- Job: take the motor's torque in a small servo and pass it to a hardened pinion that shares its axis. A reduction of 32:1 follows before the output.
- Datum: top of the gear deck, z up.
- Driving pinion: brass, 8 teeth, module 0.3, 20 degrees, shift +0.5, centre distance 7.05 mm, teeth from z = −0.4 to 1.1.
- Carrier: the hardened pinion's spigot, 2.222 mm ± 0.003, from z = 0.05 up to a shoulder at z = 1.0. The joint must carry 36 mN m without a key.
- Room: it slides in sideways under a roof at z = 1.3. A boss on the far side limits its radius to 6.2 mm.
- Load and speed: 6.4 N on a tooth at stall, about 4,100 rpm, greased.
- Quantity: 3,000 a year.

With 8 teeth on the pinion and 7.05 mm of centres, module 0.3 gives 39 teeth. A shift of −0.5 answers the pinion's +0.5 and brings the wheel to 12 mm across, 0.2 mm inside the boss.

The tooth load is light: 6.4 N on a 0.8 mm face. Hardening would add cost for nothing, so I turn and hob the wheel from 303 stainless, which cuts freely and doesn't rust. The 0.8 mm thickness hangs from the shoulder, at least 0.15 mm clear of the deck.

I take 0.03 mm off the teeth for running clearance. This fast mesh then turns freely, and the 32:1 behind it makes the play almost vanish at the output.

The bore is a plain 2.2 mm, a press of 0.022 mm on the spigot, with a 0.1 mm chamfer on the side where the spigot enters. The grip of so short a joint should be proved by twisting a few samples.

CAD program (CadQuery, mm):

```python
"""First wheel, with its underside on z = 0, which lies 0.2 above the top of the gear deck."""

import math
import cadquery as cq

MESH_1 = (0.3, 8, 39, 0.8)
PRESSURE_ANGLE = 20
BACKLASH, MOTOR_BACKLASH = 0.01, 0.03  # off each gear's teeth; more off the first wheel's, whose play hardly reaches the output
SHIFT, TOPPING = 0.5, 0.1  # in modules: + on pinions and - on wheels; the pinions' tips are turned down for a land
GEAR_BREAK = 0.1
WHEEL_1_BORE = 2.2


def polar(r, angle):
    return (r * math.cos(angle), r * math.sin(angle))


def tip_d(module, count, shift):
    return module * (count + 2 + 2 * shift - 2 * TOPPING * (shift > 0))


def teeth(module, count, shift, backlash=BACKLASH):
    """Outline of an involute spur gear with a tooth on +x."""
    pressure = math.radians(PRESSURE_ANGLE)
    pitch_r, tip_r = module * count / 2, tip_d(module, count, shift) / 2
    base_r, root_r = pitch_r * math.cos(pressure), pitch_r + (shift - 1.25) * module
    involute = lambda angle: math.tan(angle) - angle
    thick = module * (math.pi / 2 + 2 * shift * math.tan(pressure)) - backlash
    half = lambda r: thick / (2 * pitch_r) + involute(pressure) - involute(math.acos(min(base_r / r, 1)))
    foot_r = max(base_r, root_r)
    mid_r = foot_r + 0.4 * (tip_r - foot_r)
    step = math.tau / count
    outline = cq.Workplane("XY").moveTo(*polar(root_r, -half(foot_r)))
    for k in range(count):
        turn = k * step
        if foot_r > root_r:
            outline = outline.lineTo(*polar(foot_r, turn - half(foot_r)))
        outline = (
            outline
            .threePointArc(polar(mid_r, turn - half(mid_r)), polar(tip_r, turn - half(tip_r)))
            .threePointArc(polar(tip_r, turn), polar(tip_r, turn + half(tip_r)))
            .threePointArc(polar(mid_r, turn + half(mid_r)), polar(foot_r, turn + half(foot_r)))
        )
        if foot_r > root_r:
            outline = outline.lineTo(*polar(root_r, turn + half(foot_r)))
        outline = outline.threePointArc(
            polar(root_r, turn + step / 2), polar(root_r, turn + step - half(foot_r))
        )
    return outline.close()


mesh = MESH_1
bore = WHEEL_1_BORE
lead_in = GEAR_BREAK
backlash = MOTOR_BACKLASH

module, _, count, face = mesh
wheel = (
    teeth(module, count, -SHIFT, backlash=backlash)
    .extrude(face)
    .faces(">Z").workplane(origin=(0, 0, 0))
    .hole(bore)
    .edges(cq.selectors.NearestToPointSelector((0, 0, face)))
    .chamfer(lead_in)
)

result = wheel
```
